Backlight for a small LCD that must glow evenly in any mixed colour. Datum: middle of the visible window, y up, in mm.

- Window to be lit: 51 x 15.
- Light source: eight three-colour LEDs in a row at 6.4 pitch, shining downward from y 14.5. Their row needs clear space 50 wide from there up.
- Frame round the piece: inside 55.4 x 31.4, from y -10.5 to 20.9.
- Depth: 3, between a diffusing film in front and a white reflecting film behind.
- The piece passes on the light push of a foam seal, about 15 N, from the glass to the board behind.
- It must not drift against the LEDs.
- 20 a year; no tooling.

Clear acrylic 3 mm thick fills the depth and carries light from edge to edge. The laser leaves its cut edge clear enough to take the LEDs' light without polishing, and scores the back in the same job.

The outline is 55 x 31 with a notch 51 wide from y 14 up, where the LEDs shine in. That leaves 6.5 mm above the window in which the fans of neighbouring LEDs overlap and the colours blend. The two horns beside the notch, 2 mm wide, reach up to 0.2 mm below the frame and limit how far the sheet can ride up.

The horns alone aren't enough, so the notch is larger than the LEDs' space. With its edge at y 14.5, level with the LEDs, the sheet could still ride up against them by 0.2 mm. In a notch only 50 wide, the corners, rounded at 0.5, would also narrow that space to 49 at its foot, where the LEDs need 50. From y 14, 0.3 mm stays free below the LEDs with the sheet at its highest. Even there, and pushed 0.2 mm to one side, the sheet stays over 0.2 mm clear of the space's sides.

Light leaves the sheet only where something turns it forward. Nine scored lines do this, each 51 long, 0.15 wide and 0.3 deep. The light weakens on its way down, so the lines close up from 2.4 mm apart at the top to 1.2 at the bottom. How even the result is must be tested on a first piece.

The part in CadQuery (millimetres):

```python
"""Light guide."""

import cadquery as cq

VISOR_W = 51
VISOR_H = 15
LCD_W = 55
LCD_BOTTOM = -10.3
LCD_TOP = 20.7
GUIDE_T = 3
MIXING_L = 6.5
LED_BAY_W, LED_BAY_Y = 51, VISOR_H / 2 + MIXING_L  # the notch of the light guide, in which the LEDs shine into its edge; 0.5 larger than their space below and at each side
GUIDE_LINES, GUIDE_LINE_W, GUIDE_LINE_DEPTH = [7, 4.6, 2.4, 0.4, -1.4, -3, -4.4, -5.7, -6.9], 0.15, 0.3  # closer far from the LEDs
STACK_MID = (LCD_TOP + LCD_BOTTOM) / 2

led_bay = cq.Workplane("XY", origin=(0, LED_BAY_Y, 0)).box(LED_BAY_W, LCD_TOP, GUIDE_T, centered=(True, False, False))

guide = (
    cq.Workplane("XY", origin=(0, STACK_MID, 0))
    .box(LCD_W, LCD_TOP - LCD_BOTTOM, GUIDE_T, centered=(True, True, False))
    .cut(led_bay)
    .edges("|Z")
    .fillet(0.5)
    .faces(">Z")
    .workplane(origin=(0, 0, GUIDE_T))
    .pushPoints([(0, y) for y in GUIDE_LINES])  # scored lines on its back turn the light forward
    .rect(VISOR_W, GUIDE_LINE_W)
    .cutBlind(-GUIDE_LINE_DEPTH)
)

result = guide
```
